The upper end of a welding table's leg is screwed to the body. This part makes the connection, and the leg is taken off for shipping.

- Below: a square steel tube, 80 × 80 with a 4 mm wall, centred on the leg's axis and welded on with 4 mm fillets.
- Above: a flat milled seat with four M12 threads on a 116 circle, one opposite the middle of each tube face. On two adjoining sides a rim stands 77 from the axis, with an inner corner of radius 25.
- Screws enter from below with washers of 24 diameter.
- Loads: 8.5 kN straight down, and 55 N·m from a side push.
- The leg's lower end is tapped after welding and then rinsed. Chips and liquid must be able to leave the tube at the top.
- Workshop air, grinding dust; the leg is coated.
- 800 a year, at low cost.

Nothing here touches the work, so low cost decides: S235, laser-cut from 8 mm plate, welded to the tube and coated with it.

A 150 mm square leaves 2 mm to the rim on both sides, and its 25 mm corners follow the rim's. The tube stands under the seat, so the 8.5 kN passes straight through the plate in compression. The side push loads the screws only lightly: 55 N·m over the 133 mm from the far screw to the opposite edge is about 410 N.

The screw holes are 14, which lets M12 screws find their threads on a welded leg. At 58 from the axis, the washers sit 6 mm from the tube's faces, 2 mm clear of the fillets, and 5 mm inside the plate's edge.

A 64 mm hole in the middle opens the 72 mm wide tube for chips and rinse, and leaves a 4 mm ledge inside its walls.

The part in build123d (millimetres):

```python
"""Head plate."""

from build123d import *

HEAD, LEG_PLATE_T, CORNER_R = 150, 8, 25
DRAIN_D = 64  # lets chips, oil and rinse out of the leg
BOLT_HOLE, BOLT_CIRCLE = 14, 116


def bolt_places():
    """One opposite the middle of each tube face, in line with the seat's threads."""
    return [(x * BOLT_CIRCLE / 2, y * BOLT_CIRCLE / 2) for x, y in ((0, -1), (1, 0), (0, 1), (-1, 0))]


with BuildPart() as head:
    with BuildSketch():
        RectangleRounded(HEAD, HEAD, CORNER_R)
    extrude(amount=LEG_PLATE_T)
    with Locations(*bolt_places()):
        Hole(BOLT_HOLE / 2)
    Hole(DRAIN_D / 2)

result = head.part
```
